Wanted: the third-stage gear of a toy-sized gear motor, which takes drive from one gear and hands it to the next. It spins on a fixed 2 mm steel pin.

Heights are from the case's joint face.
- Driven by an 18-tooth pinion, no profile shift, that ends at 5.35.
- Drives a 32-tooth gear, shift -0.25, at 5.4 to 7.6.
- Both turn on one axis, 11.15 mm from the pin; 0.1 mm of that is taken off the nominal distance to close up the plays. Module 0.5, 20°.
- On the same pin, another gear ends at 3.2. The case's boss begins at 7.8.
- The motor's pinion lies crosswise with its axis at height 0 and reaches up to 2.63.

At stall the 32-tooth gear delivers 0.08 N m. Silicone grease, no water. Yearly need: 12,000.

The nominal centre distance is 11.25 mm, or 45 teeth in all for each pair. That gives a 27-tooth wheel against the 18 and a 13-tooth pinion against the 32. The pinion gets a shift of +0.25 to match its partner, which also thickens its teeth.

Acetal runs on steel with little grease, and one moulding keeps wheel and pinion in line.

At stall the pinion's teeth carry 80 N mm / 8 mm = 10 N. Over 2.2 mm of shared width that is about 30 MPa at the root, which acetal stands for short spells.

The wheel starts at 3.25, so it passes 0.6 mm over the motor's pinion. It ends at 4.7, which leaves 0.7 mm under the 32-tooth gear. The pinion goes on to 7.6, with 0.2 mm of end play below the boss. The bore is 2.1 mm, a free fit on the pin.

The part in CadQuery (millimetres):

```python
"""Double gear."""

import math
import cadquery as cq

PIN_D = 2
GEAR_GAP = 0.05
MODULE, PRESSURE_ANGLE, TOOTH_THINNING = 0.5, 20, 0.06
MOTOR_PINION = (8, 0.25)
CROWN_PINION = (9, 0.4)
DOUBLE_WHEEL = (27, 0)
DOUBLE_PINION = (13, 0.25)
CROWN_TOP = 3.2
DOUBLE_BACK, DOUBLE_STEP, DOUBLE_TOP = CROWN_TOP + GEAR_GAP, 4.7, 7.6  # its wheel passes 0.6 over the motor pinion, 0.3 with all plays against it


def polar(radius, radians):
    return (radius * math.cos(radians), radius * math.sin(radians))


def involute(radians):
    return math.tan(radians) - radians


def half_tooth(gear, radius):
    """Half the angle that an involute tooth takes up at that radius. Both gears of this part are thinned for backlash; only the motor's pinion would keep its full teeth."""
    (teeth, shift), alpha = gear, math.radians(PRESSURE_ANGLE)
    base = MODULE * teeth / 2 * math.cos(alpha)
    thickness = MODULE * (math.pi / 2 + 2 * shift * math.tan(alpha)) - (0 if gear == MOTOR_PINION else TOOTH_THINNING)
    return thickness / (MODULE * teeth) + involute(alpha) - involute(math.acos(min(base / radius, 1)))


def gear_outline(gear, height):
    """A spur gear with a tooth on +x. Both gears of this part have tips of full height; the shorter tips are for CROWN_PINION, which is not in it."""
    teeth, shift = gear
    pitch = MODULE * teeth / 2
    root, tip = pitch + MODULE * (shift - 1.25), pitch + MODULE * (shift + (0.8 if gear == CROWN_PINION else 1))
    start = max(root, pitch * math.cos(math.radians(PRESSURE_ANGLE)))
    middle = (start + tip) / 2
    step, foot = 2 * math.pi / teeth, half_tooth(gear, start)
    half_middle, half_tip = half_tooth(gear, middle), half_tooth(gear, tip)
    outline = cq.Workplane("XY", origin=(0, 0, height)).moveTo(*polar(root, -foot))
    for k in range(teeth):
        a = k * step
        if start > root:
            outline = outline.lineTo(*polar(start, a - foot))
        outline = (
            outline.threePointArc(polar(middle, a - half_middle), polar(tip, a - half_tip))
            .threePointArc(polar(tip, a), polar(tip, a + half_tip))
            .threePointArc(polar(middle, a + half_middle), polar(start, a + foot))
        )
        if start > root:
            outline = outline.lineTo(*polar(root, a + foot))
        outline = outline.threePointArc(polar(root, a + step / 2), polar(root, a + step - foot))
    return outline.close()


wheel = DOUBLE_WHEEL
pinion = DOUBLE_PINION
back = DOUBLE_BACK
step = DOUBLE_STEP
top = DOUBLE_TOP
bore = PIN_D + 0.1

result = (
    gear_outline(wheel, back)
    .extrude(step - back)
    .union(gear_outline(pinion, step).extrude(top - step))
    .faces(">Z")
    .workplane(origin=(0, 0, top))
    .hole(bore)
)
```
